Design the turning face of a small robot joint, which takes 7.6 N m from three planet pins and 1,490 N in any direction from the robot's next link. Depths are from its outer face: the link has a 20 mm spigot 1.5 mm long and six M2.5 screws on a 25 mm circle; a rubber lip seal runs on 30.5 mm at 1.6 to 1.9 mm; the main bearing, 30 mm bore and 5 mm wide, starts at 2.7 mm; and a central ball bearing, 11 mm across, lies from 4 to 8 mm. Three 2.5 mm pins with 3.5 mm collars stand on a radius of 11.8 mm, ground to 2.48 mm down to 4.2 mm and to 2.51 mm from 4.4 mm to the collar, and midway between them three M1.6 socket screws, put in from the front, pull a planet cage against the back at 8.5 mm. Dust and splashes reach the face; 1,500 are needed yearly.

Everything here turns about one axis, so the flange is turned from 7075 bar and its pin holes are reamed in one set-up. Hard anodising gives the seal a surface that aluminium alone wouldn't.

A 32 mm collar stops the main bearing. The 20 mm recess centres the link and is 3.9 mm deep; a 14.2 mm boss in it, through which the small bearing goes in, stands 1.7 mm below the face, clear of the spigot. Three notches, 3.6 mm wide, let the cage screws' heads sink below the link and leave 4.5 mm of metal under them. The heads are set in flange sealant, as their 1.8 mm holes would otherwise lead splashes through to the gears.

The recess leaves only 0.55 mm beside each pin hole. That can't hold a press fit, so the pins are bonded there and grip only behind the recess. The back is relieved by 0.1 mm outside a 16.6 mm heel, so that the cage bears near the axis and on the bearing, not under its screws. The M2.5 threads are 5 mm deep and blind.

The model, in build123d:

```python
"""Output flange. The output face and the front half of the output carrier.

Z runs from front to rear. The outer face is at z = -0.5, so a depth from that face is z + 0.5.
"""

import math
from build123d import *

BEARING_FIT = 0.01
BOND_GAP = 0.02
CLAMP_RELIEF = 0.1  # under the screws of a clamp that stands on its toe and its heel
EDGE = 0.2
LEAD_IN = 0.3
MOUTH = 0.15  # chamfer of tapped holes
SCREW_CLEAR = 1.8
MODULE = 0.4
OUT_PLANET_TEETH = 45
OUT_RING_TEETH = 104
OUT_PLANETS = 3
OUT_ORBIT = MODULE * (OUT_RING_TEETH - OUT_PLANET_TEETH) / 2
PIN_D = 2.5
PIN_POCKET_D = 3.7
PIN_POCKET_DEPTH = 0.7
MAIN_BORE = 30
CENTRE_D = 11
CENTRE_W = 4
FLANGE_FACE = -0.5
BOSS_FACE = 1.2
RECESS_FLOOR = 3.4
MAIN_Z = 2.2
CENTRE_Z = 3.5
CENTRE_BACK = CENTRE_Z + CENTRE_W
FLANGE_BACK = 7.9
HEEL_Z = FLANGE_BACK + CLAMP_RELIEF
FLANGE_D, FLANGE_COLLAR_D, FLANGE_COLLAR_T = 30.5, 32, 0.5
RECESS_D, BOSS_D, CENTRE_LIP_BORE = 20, 14.2, 9.4
OUTPUT_HOLES, OUTPUT_HOLE_R, OUTPUT_HOLE_ANGLE = 6, 12.5, 30
OUTPUT_D, OUTPUT_PITCH = 2.5, 0.45
OUTPUT_THREAD_DEPTH, OUTPUT_HOLE_DEPTH = 5, 6
CAGE_SCREW_ANGLE = 60
NOTCH_W = 3.6
HEEL_D = 16.6
FLANGE_NOSE = [(FLANGE_D, FLANGE_FACE, 0.4), (FLANGE_D, MAIN_Z - FLANGE_COLLAR_T), (FLANGE_COLLAR_D, MAIN_Z - FLANGE_COLLAR_T)]
FLANGE_SEAT = [(FLANGE_COLLAR_D, MAIN_Z), (MAIN_BORE + BEARING_FIT, MAIN_Z), (MAIN_BORE + BEARING_FIT, FLANGE_BACK, LEAD_IN),
               (HEEL_D + 2 * LEAD_IN, FLANGE_BACK), (HEEL_D, HEEL_Z)]
FLANGE_INSIDE = [(RECESS_D, FLANGE_FACE, EDGE), (RECESS_D, BOSS_FACE), (CENTRE_D + BOND_GAP, BOSS_FACE, EDGE),
                 (CENTRE_D + BOND_GAP, CENTRE_BACK), (CENTRE_LIP_BORE, CENTRE_BACK), (CENTRE_LIP_BORE, HEEL_Z)]


def polar(r, angle):
    return r * math.cos(math.radians(angle)), r * math.sin(math.radians(angle))


def spaced(count, start=0):
    return [start + 360 * k / count for k in range(count)]


def half_section(outside, inside=None):
    """Points (radius, z) round a turned piece, with its chamfers."""
    inside = inside or [(0, outside[0][1]), (0, outside[-1][1])]
    corners = [(Vector(c[0] / 2, c[1]), c[2] if len(c) > 2 else 0) for c in outside + inside[::-1]]
    points = []
    for k, (here, size) in enumerate(corners):
        beside = [corners[k - 1][0], corners[(k + 1) % len(corners)][0]]
        points += [here + (p - here).normalized() * size for p in beside] if size else [here]
    return [(p.X, p.Y) for p in points]


def turned(outside, inside=None):
    """The solid that an outside and an inside outline give about Z."""
    with BuildPart() as blank:
        with BuildSketch(Plane.XZ):
            Polygon(*half_section(outside, inside), align=None)
        revolve(axis=Axis.Z)
    return blank.part


def blind_hole(d, thread_depth, drill_d, drill_depth, point=140):
    """A tapped hole with its chamfer and its drilled end, from z = 0 down."""
    tip = drill_depth + drill_d / 2 / math.tan(math.radians(point / 2))
    with BuildPart() as hole:
        with BuildSketch(Plane.XZ):
            Polygon((0, 0), (d / 2 + MOUTH, 0), (d / 2, -MOUTH), (d / 2, -thread_depth), (drill_d / 2, -thread_depth), (drill_d / 2, -drill_depth), (0, -tip), align=None)
        revolve(axis=Axis.Z)
    return hole.part


def from_front(z, r=0, angles=(0,)):
    """Hole mouths in a face that looks to the front, toward -Z."""
    return [Pos(*polar(r, a), z) * Rot(180, 0, 0) for a in angles]


def from_rear(z, r=0, angles=(0,)):
    """Hole mouths in a face that looks to the rear, toward +Z."""
    return [Pos(*polar(r, a), z) for a in angles]


def flange_recess():
    """The groove round the boss, with a notch for each cage screw."""
    with BuildSketch() as face:
        Circle(RECESS_D / 2)
        with PolarLocations(OUT_ORBIT - NOTCH_W / 2, OUT_PLANETS, CAGE_SCREW_ANGLE):
            SlotCenterToCenter(NOTCH_W, NOTCH_W)
        Circle(BOSS_D / 2, mode=Mode.SUBTRACT)
    return face.sketch


with BuildPart() as part:
    add(turned(FLANGE_NOSE + FLANGE_SEAT, FLANGE_INSIDE))
    with BuildSketch(Plane.XY.offset(FLANGE_FACE)):
        add(flange_recess())
    extrude(amount=RECESS_FLOOR - FLANGE_FACE, mode=Mode.SUBTRACT)
    with Locations(*from_rear(FLANGE_BACK, OUT_ORBIT, spaced(OUT_PLANETS))):
        CounterBoreHole(PIN_D / 2, PIN_POCKET_D / 2, PIN_POCKET_DEPTH)
    with Locations(*from_front(RECESS_FLOOR, OUT_ORBIT, spaced(OUT_PLANETS, CAGE_SCREW_ANGLE))):
        Hole(SCREW_CLEAR / 2)
    with Locations(*from_front(FLANGE_FACE, OUTPUT_HOLE_R, spaced(OUTPUT_HOLES, OUTPUT_HOLE_ANGLE))):
        add(blind_hole(OUTPUT_D, OUTPUT_THREAD_DEPTH, OUTPUT_D - OUTPUT_PITCH, OUTPUT_HOLE_DEPTH), mode=Mode.SUBTRACT)

result = part.part
```
